- Covers the cooling inlet on the rear wall of a drone's body and keeps rain off its filter.
- Datum: centre of the inlet, on the plane that touches the wall there; z outward, y up the wall.
- Wall: hollow across, radius about 165 mm, so it rises from the plane to both sides. Inlet hole 36 mm.
- Filter: a 36 mm disc just behind the plane, faced with water-repellent 40 micron mesh, changed in service.
- Fixing points: two bosses, 7.4 mm across, at x = ±25. They end at z = 2.4 and have M3 inserts; screws M3x8.
- Air: 2 l/s inward.
- Room: a lip 28 mm above the centre; the wall stays straight for 25 mm below it.
- Rain and spray at up to 15 m/s. 120 a year.

The cover must follow a hollow wall and hold thin sloping slats, which powder-printed PA12 does in one piece. It is 60 x 44 mm and 5 mm thick in the middle; its back is cut to the wall with 0.05 mm to spare, because it has to come off for the filter.

Seven slats, 1 mm thick and 5 mm apart, slope down and outward by 40°. In the middle each drops 4.2 mm over its depth and is 1.3 mm thick measured upright: 5.5 mm against a pitch of 5, so between them there is no straight way in square to the cover. Toward the sides the wall takes up to 1 mm of depth, and a slit of about 0.4 mm opens; the filter has to stop what enters there.

Between the slats 2.8 mm stays free: six gaps, together 189 mm long at half depth, or some 530 mm² in all, which 2 l/s passes at 3.8 m/s. Two 8 mm recesses fit over the bosses and locate the cover, with 2.6 mm left under each screw head.

The part in FreeCAD (millimetres):

```python
"""Louvre. Sheds rain from the air inlet under the lip; it is unscrewed to change the filter.
The origin is the middle of the body at the height of the shells' seam, with z up and y toward the tail; the brief's datum is the plane VENT"""

import math
import FreeCAD as App
import Part
from FreeCAD import Vector

SEAM = 229.5
BOND = 0.15
FLANK, FLANK_R = 98, 160  # the four concave flanks: distance from the centre, radius
WALLS = [(0, 10), (110, 12)]  # the lower shell's draft: distance along the arm, angle
WALL_DEPTH = 60
SPIGOT_HOLE = 8
VENT_Z, VENT_D, VENT_SCREW_X, VENT_BOSS = 200, 36, 25, 2.4
LOUVRE, LOUVRE_T, SLAT_T, SLAT_PITCH, SLAT_ANGLE = (60, 44), 5, 1, 5, 40


def wall_draft(x, y):
    """The draft of the lower shell's wall, in radians, where it rises from the outline at x, y."""
    (a, p), (b, q) = WALLS
    along = (abs(x) + y) / math.sqrt(2)
    return math.radians(p + (q - p) * (along - a) / (b - a))


def lower_flank(grow=0.0):
    """Half of the lower shell's rear flank, moved outward by grow: a loft through straight ribs that rise from the outline as a drafted wall, filled inward."""
    ribs = []
    for degrees in range(0, 17, 2):
        turn = math.radians(degrees)
        inward = Vector(math.sin(turn), -math.cos(turn), 0)
        point = Vector(0, FLANK + FLANK_R, 0) + inward * FLANK_R
        draft = wall_draft(point.x, point.y)
        foot = point - inward * (grow / math.cos(draft))
        head = foot + (inward * math.tan(draft) + Vector(0, 0, -1)) * WALL_DEPTH
        ribs.append(Part.Wire(Part.makeLine(foot, head)))
    wall = Part.makeLoft(ribs, False, False).Faces[0]
    return wall.extrude(Vector(0, -30, 0))


# The plane that touches the lower shell at VENT_Z; it faces outward, and its second axis points up
draft = wall_draft(0, FLANK)
VENT = App.Placement(
    Vector(0, FLANK - (SEAM - VENT_Z) * math.tan(draft), VENT_Z - SEAM),
    App.Rotation(Vector(-1, 0, 0),
                 Vector(0, math.sin(draft), math.cos(draft)),
                 Vector(0, math.cos(draft), -math.sin(draft)), "ZXY"))
VENT_SCREWS = [(-VENT_SCREW_X, 0), (VENT_SCREW_X, 0)]

slat = Part.makeBox(VENT_D + 4, SLAT_T, 2 * LOUVRE_T, Vector(-(VENT_D + 4) / 2, -SLAT_T / 2, -LOUVRE_T))
slat = slat.rotated(Vector(0, 0, 0), Vector(1, 0, 0), SLAT_ANGLE)
slats = [slat.translated(Vector(0, k * SLAT_PITCH, LOUVRE_T / 2)) for k in range(-3, 4)]

part = Part.makeBox(LOUVRE[0], LOUVRE[1], LOUVRE_T, Vector(-LOUVRE[0] / 2, -LOUVRE[1] / 2, 0))
part = part.makeFillet(12, [e for e in part.Edges if abs(e.Length - LOUVRE_T) < 1e-6])

# The air passes between the slats
part = part.cut(Part.makeCylinder(VENT_D / 2, LOUVRE_T).cut(slats))
for x, y in VENT_SCREWS:
    part = part.cut(Part.makeCylinder(SPIGOT_HOLE / 2, VENT_BOSS, Vector(x, y, 0)))
    part = part.cut(Part.makeCylinder(1.7, LOUVRE_T, Vector(x, y, 0)))
part = part.removeSplitter()

# The back follows the lower shell
part = part.transformed(VENT.toMatrix())
flank = lower_flank(BOND / 3)
part = part.cut([flank, flank.mirror(Vector(0, 0, 0), Vector(1, 0, 0))])

result = part
Part.show(result)
```
